The cast aluminium case of a robot's camera head is open on top, so that its circuit board and wiring can be reached. It needs a lid. Origin: pan axis at the case's underside; y to the rear, z up.

- The case's rim lies in a plane that slopes by 11°, from z 121 at y −60 to z 83 at y 138. It is 140 mm wide, and its sides close in toward the rear from y 82.
- M3 threads stand square to the rim at x ±60.5, y −50.5 and at x ±48, y 127. Each has a spacer, 6 mm in diameter, that rises 2.4 mm over the rim.
- A foam gasket, 2 mm thick, lies on the rim and should be squeezed to 1.4 mm.
- Wires loop up to z 117 at y −17.
- Camera pods turn beside it from x ±77. A vent plug on each stands out to x ±73.5 and swings past the lid.

Rain falls on it, and it must come off with the pods in place. Yearly need: 100.

The lid carries on the case's sloping faces and must match its rim, which folded sheet would do only with welded corners. At 100 a year investment casting in A356 gives the shape with a cheap tool, and only the seam, the gate and the screws' holes and seats are machined.

The walls are about 3.2 mm, except behind: the rear slope thins from 3.1 mm at its foot to 2.5 mm at the top, which investment casting still fills, and the wall below it thickens to 6.5 mm so that the hollow can draw. The top is flat at z 128, which leaves about 8 mm over the wires. With the sloping rim the lid is a wedge, about 5 mm deep in front and far deeper behind. Its hollow draws straight down, so the wax needs no core.

Four filled corners take the screws, which go in from above, square to the seam, with sunk heads. Below, 6.2 mm counterbores 1 mm deep fit over the spacers. They locate the lid and stop it 1.4 mm above the rim, so the gasket's squeeze does not depend on the fitter.

The lid stays within x ±70, 7 mm from the pods and 3.5 mm from their vent plugs.

CAD program (FreeCAD, mm):

```python
"""Head cover. Four screws, square to the seam, draw it down on spacers that locate it and set the gasket's squeeze.

The origin lies on the pan axis, 808 below the case's underside."""

import math
import FreeCAD as App
import Part
from FreeCAD import Vector

CASE_Z = 808
CASE_TOP = 936
CASE_ROWS = [  # z, half width, front, start of the taper, rear, half width at the rear
    (CASE_Z, 58, -48, 78, 114, 44), (829, 70, -60, 82, 125, 53), (904, 70, -60, 82, 140, 57), (CASE_TOP, 70, -60, 70, 106, 51)]
CASE_X, CASE_R, SEAM, SEAM_SLOPE = 70, 8, (138, 891), 11
CASE_WALL = 3.2
SEAM_GAP = 1.4
COVER_BOSSES = [(60.5, -50.5, 5), (48, 127, 14)]  # x, y and the height of the screw's head over the seam
COVER_SPACER = (6, 5)
SPACER_SUNK = 2.6
COVER_HEAD = 6.2
UP = Vector(0, 0, 1)
LEFT = Vector(1, 0, 0)
SIDES = (1, -1)  # left, right
CLEAR = {2: 2.4, 3: 3.4, 4: 4.5, 5: 5.5, 6: 6.6, 8: 9}
OVER = App.Rotation(LEFT, 180)


def cos(a):
    return math.cos(math.radians(a))


def pos(x, y, z):
    return App.Placement(Vector(x, y, z), App.Rotation())


def outline(points, z):
    """A level wire through corners (x, y, radius)."""
    corners = [Vector(x, y, z) for x, y, _ in points]
    arcs = []
    for k, corner in enumerate(corners):
        radius = points[k][2]
        a = (corners[k - 1] - corner).normalize()
        b = (corners[(k + 1) % len(corners)] - corner).normalize()
        half = a.getAngle(b) / 2
        reach = radius / math.tan(half)
        middle = corner + (a + b).normalize() * (radius / math.sin(half) - radius)
        arcs.append((corner + a * reach, middle, corner + b * reach))
    edges = []
    for k, arc in enumerate(arcs):
        edges.append(Part.LineSegment(arcs[k - 1][2], arc[0]).toShape())
        edges.append(Part.Arc(*arc).toShape())
    return Part.Wire(edges)


def rounded(x0, x1, y0, y1, radius, z):
    return outline([(x0, y0, radius), (x1, y0, radius), (x1, y1, radius), (x0, y1, radius)], z)


def rod(d, z0, z1, places):
    return [Part.makeCylinder(d / 2, z1 - z0, Vector(0, 0, z0)).transformed(p.toMatrix()) for p in places]


def drill(places, d, depth):
    """Holes that run down from each place."""
    return rod(d, -depth, 0.5, places)


def behind(places, t):
    """The far side of a wall, looking away from it."""
    return [p * App.Placement(Vector(0, 0, -t), OVER) for p in places]


def case_plan(z, t):
    """The case's outline at a height, inset by about t square to its sloping faces, but by only 0.8 t at the top of the rear slope."""
    k = max(0, min(len(CASE_ROWS) - 2, sum(z > row[0] for row in CASE_ROWS) - 1))
    low, high = CASE_ROWS[k], CASE_ROWS[k + 1]
    x, y0, y1, y2, x2 = (a + (b - a) * (z - low[0]) / (high[0] - low[0]) for a, b in zip(low[1:], high[1:]))
    flank, back = (t * 1.15 if k == 0 else t), (t if k == 1 else t * 1.15)
    left = [(x - flank, y0 + flank, CASE_R - flank), (x - flank, y1, 40 - flank), (x2 - back, y2 - back, CASE_R - back)]
    return outline(left + [(-u, v, r) for u, v, r in left[::-1]], z)


def case_body(t):
    heights = [CASE_Z + t * 1.25, CASE_ROWS[1][0] + t / 3, CASE_ROWS[2][0] - t / 3, CASE_TOP - t]
    body = Part.makeLoft([case_plan(z, t) for z in heights], True, True)
    rim = [e for e in body.Edges if abs(e.CenterOfMass.z - heights[-1]) < 0.01]
    return body.makeFillet(1 if t else 3.5, rim)


SEAM_PLANE = App.Placement(Vector(0, *SEAM), App.Rotation(LEFT, -SEAM_SLOPE))
COVER_SEATS = [SEAM_PLANE * pos(s * x, (y - SEAM[0]) / cos(SEAM_SLOPE), 0) for x, y, _ in COVER_BOSSES for s in SIDES]
COVER_SCREWS = [seat * pos(0, 0, COVER_BOSSES[k // 2][2]) for k, seat in enumerate(COVER_SEATS)]


def corner_plans():
    """The four corners that are filled for the cover's screws."""
    (x0, y0, _), (x1, y1, _) = COVER_BOSSES
    return [rounded(*sorted((s * (x - 5), s * (CASE_X + 10))), *ys, 4.5, CASE_Z)
            for x, ys in ((x0, (y0 - 20, y0 + 5)), (x1, (y1 - 6, y1 + 25))) for s in SIDES]


def corner_bosses():
    return [Part.Face(plan).extrude(UP * (CASE_TOP - CASE_Z)) for plan in corner_plans()]


def cover_hollow():
    """Draws straight down out of the cover."""
    plan = Part.Face(case_plan(SEAM[1] - 3, CASE_WALL + 0.1))
    return case_body(CASE_WALL).common(plan.extrude(UP * (CASE_TOP - SEAM[1] + 3)))


def cover_casting():
    hollow = cover_hollow()
    for boss in corner_bosses():
        hollow = hollow.cut(boss)
    above_seam = Part.makeBox(200, 300, 100, Vector(-100, -250, SEAM_GAP)).transformed(SEAM_PLANE.toMatrix())
    return case_body(0).cut(hollow).common(above_seam)


COVER_FEET, SPACER_RISE = behind(COVER_SEATS, -SEAM_GAP), COVER_SPACER[1] - SPACER_SUNK - SEAM_GAP

cover = cover_casting()
holes = drill(COVER_FEET, COVER_HEAD, SPACER_RISE)
holes += drill(COVER_SCREWS, CLEAR[3], 15)
holes += rod(COVER_HEAD, 0, 15, COVER_SCREWS)
for hole in holes:
    cover = cover.cut(hole)

result = cover.removeSplitter()
Part.show(result)
```
